The hub joins a holding brake's friction disc to a servo motor's shaft. It turns with the shaft at up to 3000 rpm and passes up to 58 N m while standing.

Measure from the shaft shoulder that it rests on. The shaft is 24.97 mm across, and a circlip sits 20 mm behind the shoulder. A round-ended key, 8 x 7 x 18 mm, points down, its top 15.5 mm from the axis. The disc lies 13 to 18 mm behind the shoulder. It has a 44.3 mm square hole whose corners are rounded to 56.6 mm across, and it must slide along the hub by 0.2 mm without sticking. It is pushed on from behind. Fixed brake parts round the hub have bores of 67 mm or more. Dry, some brake dust. We need 4,000 a year.

The key sets the material. At 58 N m it pushes with 58 / 0.0125 = 4640 N on about 10 x 3.6 mm, so the keyway's side sees about 130 MPa. C45 bears that without hardening.

The hub is turned to 56 mm and bored to 25 mm, 20 mm long to fill the space between shoulder and circlip. The rear 10 mm is milled to a 44 mm square, which covers the disc's whole width with room to slide. The corners stay round at 56 mm and fit the disc's hole. The front 10 mm stays round.

The flats have a 1 mm lead-in at the rear, where the disc is pushed on. The keyway is broached right through to 15.8 mm from the axis, 0.3 mm above the key, and leaves 6.2 mm of steel under the flat. The hub is blackened.

CAD program (CadQuery, mm):

```python
"""Brake hub."""

import cadquery as cq

LEAD_IN = 0.5
HUB_BORE = 25.0
HUB_L = 20.0
HUB_KEY = (8.0, 7.0, 18.0)
HUB_KEYWAY_TOP = 15.8
HUB_SQUARE = 44.0
HUB_D = 56.0
HUB_COLLAR = 10.0
HUB_LEAD_IN = 1.0


def ring(bore, outside, z0, z1, edge=0.0):
    """A ring, with its four edges chamfered by edge."""
    body = (
        cq.Workplane("XY", origin=(0, 0, z0))
        .circle(outside / 2)
        .circle(bore / 2)
        .extrude(z1 - z0)
    )
    if edge:
        body = body.faces("|Z").edges().chamfer(edge)
    return body


around_square = (
    cq.Workplane("XY", origin=(0, 0, HUB_COLLAR))
    .circle(HUB_D)
    .rect(HUB_SQUARE, HUB_SQUARE)
    .extrude(HUB_L)
)
keyway = (
    cq.Workplane("XY")
    .center(0, -HUB_KEYWAY_TOP / 2)
    .rect(HUB_KEY[0], HUB_KEYWAY_TOP)
    .extrude(HUB_L)
)

hub = (
    ring(HUB_BORE, HUB_D, 0, HUB_L, LEAD_IN)
    .cut(around_square)
    .faces(">Z")
    .edges("%LINE")
    .chamfer(HUB_LEAD_IN)
    .cut(keyway)
)

result = hub
```
